A spraying drone's frame has aluminium box tubes, 20 wide, 40 high and 1.5 mm thick, between two flat decks. M4 screws pass down through deck, tube and deck. Tightened on a hollow tube, they would crush it and work loose. This part prevents that.

- Datum: the tube's lower outer face. The upper deck lies at 40 mm.
- The lower wall has a 4.5 mm screw hole. The upper wall may be opened so that the part can be dropped in from above.
- In the rails the screw's axis is only 4 mm from the inside of a side wall.
- Clamp force: up to 3 kN, with engine vibration.
- Outdoors, with spray chemicals about.
- 1,760 a year.

The screw's force must go from deck to deck through solid metal. I make a plain tube that stands on the inside of the lower wall and ends flush with the tube's upper face: 40 - 1.5 = 38.5 mm long. The upper deck then bears on the sleeve, and the thin upper wall carries little of the clamp force.

The bore is 4.5 mm, to clear an M4 screw. Outside, the side wall allows a radius of less than 4 mm. A 7 mm diameter leaves 0.5 mm there and keeps the hole in the upper wall small. The section is 0.785 x (7² - 4.5²) = 22.6 mm2, so 3 kN makes 133 MPa, which 6061-T6 bears.

Aluminium also expands with the tube, so the two stay level in heat. It is turned from bar, since the length is the one size that matters and a lathe faces both ends square.

The model, in CadQuery:

```python
"""Crush sleeve. z = 0 is its lower end, on the inside of the lower wall: 1.5 above the tube's lower outer face."""

import cadquery as cq

FRAME_H = 40
CLEAR = {3: 3.4, 4: 4.5, 5: 5.5, 6: 6.6}

BOX_WALL = 1.5
CRUSH_D, CRUSH_L = 7, FRAME_H - BOX_WALL  # a sleeve drops through each tube's top wall, so that its bolt clamps solid metal

result = cq.Workplane("XY").circle(CRUSH_D / 2).circle(CLEAR[4] / 2).extrude(CRUSH_L)
```
